A laser scanner looks out through a slot round the front of a robot's skirt. This piece carries it and closes off the base behind and below. Sizes in mm from the robot's middle, x forward, heights from the floor.

- The slot runs from 186 to 220 high, and back to x 135 on both sides.
- The skirt is 1.2 thick, with outer corners at x 243, y ±134 and x 156, y ±238.
- Four posts end at height 184, with M5 threads at 170/±196 and 231/±123.
- The scanner is 56 across, weighs 110 g and has M3 screws at 182/±36. Its lead comes from behind at height 202, through a bush for a 16 mm hole.
- A floor plate lies above, with its underside at 251.
- It must stay level when sills shake it.
- Yearly need: 120.

One sheet can be both shelf and back wall, so I bend a single piece of 2 mm DC01 once and powder-coat it black.

The shelf lies on the posts. Its top is at 186 mm, level with the slot's lower edge, so no step stands in the scanner's view. Its outline follows the skirt with 0.8 mm of gap.

At the rear the sheet turns up. The wall's front face stands at x 135, where the slot ends, and hides the base over a width of 472 mm. It stops at 249 mm, 2 mm under the floor plate, so the two never press on each other. The fold also stiffens the shelf's rear edge, which has no post of its own.

The scanner's two holes are 4.2 mm, for M3 clinch nuts pressed in from below, as 2 mm of sheet holds few turns of thread. A 16 mm hole in the wall takes the lead's bush.

The model, in CadQuery:

```python
"""Scanner deck. Its z starts at the shelf's underside, 184 above the floor."""

import math
import cadquery as cq

FRONT, REAR, SIDE = 243, -210, 238
FRONT_HALF, SIDE_FRONT = 134, 156
REAR_CUT = 46
SKIN, CORNER_R = 1.2, 8
SLOT_X, SLOT_Z = 135, (186, 220)
FLOOR_TOP = 254
FLOOR_T = 3
SCANNER_X = 182
SCANNER_HOLES = 72
SCANNER_DECK_T = 2
SCANNER_POSTS = [(x, side * y) for x, y in ((170, 196), (231, 123)) for side in (1, -1)]
SCANNER_GROMMET_D = 16
CLEAR = {3: 3.4, 4: 4.5, 5: 5.5, 6: 6.6, 8: 9}
CLINCH_HOLE = {3: 4.2, 4: 5.4}
SIDES = (1, -1)
PLAN = [(REAR, REAR_CUT - SIDE), (REAR + REAR_CUT, -SIDE), (SIDE_FRONT, -SIDE), (FRONT, -FRONT_HALF)]
PLAN += [(x, -y) for x, y in PLAN[::-1]]

SCANNER_SCREWS = [(SCANNER_X, side * SCANNER_HOLES / 2) for side in SIDES]
SCANNER_WAY_Z = SLOT_Z[0] + 16

t, half = SCANNER_DECK_T, SIDE - SKIN - 0.8
bend_x = SLOT_X + t
wall_top = FLOOR_TOP - FLOOR_T - SLOT_Z[0]
diagonal = math.sqrt(0.5)

deck = (
    cq.Workplane("XY")
    .polyline(PLAN)
    .close()
    .offset2D(-(SKIN + 0.8))
    .extrude(t)
    .edges("|Z")
    .fillet(CORNER_R)
    .intersect(
        cq.Workplane("XY")
        .box(FRONT, 2 * SIDE, t, centered=(False, True, False))
        .translate((bend_x, 0, 0))
    )
)

# the slot's back wall, with its bend
wall = (
    cq.Workplane("XZ")
    .moveTo(bend_x, 0)
    .threePointArc(
        (bend_x - 2 * t * diagonal, 2 * t * (1 - diagonal)),
        (bend_x - 2 * t, 2 * t),
    )
    .lineTo(SLOT_X - t, wall_top)
    .lineTo(SLOT_X, wall_top)
    .lineTo(SLOT_X, 2 * t)
    .threePointArc(
        (bend_x - t * diagonal, 2 * t - t * diagonal),
        (bend_x, t),
    )
    .close()
    .extrude(half, both=True)
)
grommet_hole = (
    cq.Workplane("YZ", origin=(SLOT_X - t, 0, SCANNER_WAY_Z - SLOT_Z[0] + t))
    .circle(SCANNER_GROMMET_D / 2)
    .extrude(t)
)
deck = deck.union(wall).cut(grommet_hole)

for spots, d in ((SCANNER_POSTS, CLEAR[5]), (SCANNER_SCREWS, CLINCH_HOLE[3])):
    deck = deck.cut(cq.Workplane("XY").pushPoints(spots).circle(d / 2).extrude(t))

result = deck
```
